- Job: turn a gear motor's torque into equal and opposite travel of two gripper jaws.
- Datum: the motor's axis, and the roof of the racks' channel in the housing, where the bearing's seat begins, at z = 0, with z up toward the motor.
- Racks: module 0.5, 20°, one on each side, pitch lines 4 mm from the axis, teeth from z = -6.5 to -1.3. They arrive from below at assembly.
- Bearing: one shielded 686 (6 x 13 x 5 mm), from z = 0 to 5.
- Motor shaft: 4 mm with a flat 1.5 mm from its axis. It comes from above, reaches z = -6 and is the second support.
- Room: z = -6.5 to 7.5; 11.8 mm across above the bearing.
- Load: 70 N at each rack; at worst 157 N at one rack alone. About 86° of turn, back and forth, greased.
- 1,500 a year.

Pitch lines 4 mm from the axis at module 0.5 give 16 teeth. The worst case puts 157 N on one tooth. With a 4.9 mm face and a form factor of 0.295, that is 157 / (4.9 × 0.5 × 0.295) = 217 MPa at the root. Case-hardened 16MnCr5 bears it and resists wear from the constant reversing.

The blank is turned from bar, the D-shaped bore is broached right through for a long grip on the shaft, and the teeth are hobbed. After hardening, the journal is ground from a mandrel in the bore, so that the two run true.

The journal is 6.008 mm, a press fit in the bearing. A 6.7 mm shoulder stops the inner ring on one side and a circlip in a 5.7 x 0.8 mm groove on the other. That groove leaves 0.83 mm of wall round the bore. The lower tooth tips are chamfered by 0.4 mm to let the racks in, and the bore's upper mouth by 0.3 mm for the shaft. Overall length is 13.3 mm.

The part in build123d (millimetres):

```python
"""Pinion. Along z from its lower end, which is at z = -6.2 in the brief; a tooth points to +x.

ROOF_Z, TEETH_Z and PINION_TOP are heights above the gripper's fingertips; the brief's z = 0 is ROOF_Z."""

import math
from build123d import *

ROOF_Z = 67
MODULE, TEETH, BACKLASH, TEETH_Z, TOOTH_CHAMFER = 0.5, 16, 0.05, (60.8, 65.7), 0.4
BEARING, JOURNAL_D = (6, 13, 5), 6.008  # 686, on an m5 seat
CLIP_GROOVE = (5.7, 0.8)
PINION_TOP, PINION_SHOULDER_D = 74.1, 6.7
SHAFT_D = 4
SHAFT_FLAT = 1.5
LEAD_IN = 0.3
SIDES = (-1, 1)
PITCH_R = MODULE * TEETH / 2


def outline(points):
    """A face through points (u, v) or (u, v, corner radius)."""
    with BuildSketch(mode=Mode.PRIVATE) as sketch:
        corners = [p[:2] for p in points]
        turn = sum(a[0] * b[1] - a[1] * b[0] for a, b in zip(corners, corners[1:] + corners[:1]))
        Polygon(*(corners if turn > 0 else corners[::-1]), align=None)
        for p in points:
            if len(p) == 3:
                fillet(sketch.vertices().sort_by_distance((*p[:2], 0))[0], p[2])
    return sketch.face()


def turned(points):
    """An outline of (radius, height) revolved about z."""
    with BuildPart(mode=Mode.PRIVATE) as body:
        revolve(Plane.XZ * outline(points), Axis.Z)
    return body.part


def shaft_section(play=0):
    """The gearhead's 4 mm shaft with its flat."""
    with BuildSketch(mode=Mode.PRIVATE) as section:
        Circle(SHAFT_D / 2 + play)
        with Locations((SHAFT_FLAT + play, 0)):
            Rectangle(SHAFT_D, SHAFT_D, align=(Align.MIN, Align.CENTER), mode=Mode.SUBTRACT)
    return section.face()


base, tip, root = PITCH_R * math.cos(math.radians(20)), PITCH_R + MODULE, PITCH_R - 1.25 * MODULE
involute = lambda r: math.tan(math.acos(base / r)) - math.acos(base / r)
half = lambda r: (math.pi * MODULE / 2 - BACKLASH) / (2 * PITCH_R) + involute(PITCH_R) - involute(max(r, base))
polar = lambda r, a: (r * math.cos(a), r * math.sin(a))
face, seat, top = (z - TEETH_Z[0] for z in (TEETH_Z[1], ROOF_Z, PINION_TOP))
groove, journal, pitch = seat + BEARING[2], JOURNAL_D / 2, 2 * math.pi / TEETH
with BuildPart() as pinion:
    with BuildSketch():
        with BuildLine():
            for a in (k * pitch for k in range(TEETH)):
                for s in SIDES:
                    Line(polar(root, a + s * half(root)), polar(base, a + s * half(base)))
                    ThreePointArc(*(polar(r, a + s * half(r)) for r in (base, PITCH_R + 0.1, tip)))
                ThreePointArc(*(polar(tip, a + s * half(tip)) for s in (-1, 0, 1)))
                ThreePointArc(polar(root, a + half(root)), polar(root, a + pitch / 2), polar(root, a + pitch - half(root)))
        make_face()
    extrude(amount=face)
    with BuildSketch(Plane.XZ):
        floor, width = CLIP_GROOVE[0] / 2, CLIP_GROOVE[1]
        Polygon((0, face), (PINION_SHOULDER_D / 2, face), (PINION_SHOULDER_D / 2, seat), (journal, seat), (journal, groove), (floor, groove), (floor, groove + width), (journal, groove + width), (journal, top - LEAD_IN), (journal - LEAD_IN, top), (0, top), align=None)
    revolve(axis=Axis.Z)
    extrude(shaft_section(0.02), amount=top, mode=Mode.SUBTRACT)

    # Lead-ins for the racks and for the shaft
    add(turned([(tip - TOOTH_CHAMFER, 0), (tip + TOOTH_CHAMFER, 0), (tip + TOOTH_CHAMFER, 2 * TOOTH_CHAMFER)]), mode=Mode.SUBTRACT)
    mouth = SHAFT_D / 2 + LEAD_IN
    add(turned([(0, top - mouth), (mouth, top), (0, top)]), mode=Mode.SUBTRACT)

result = pinion.part
```
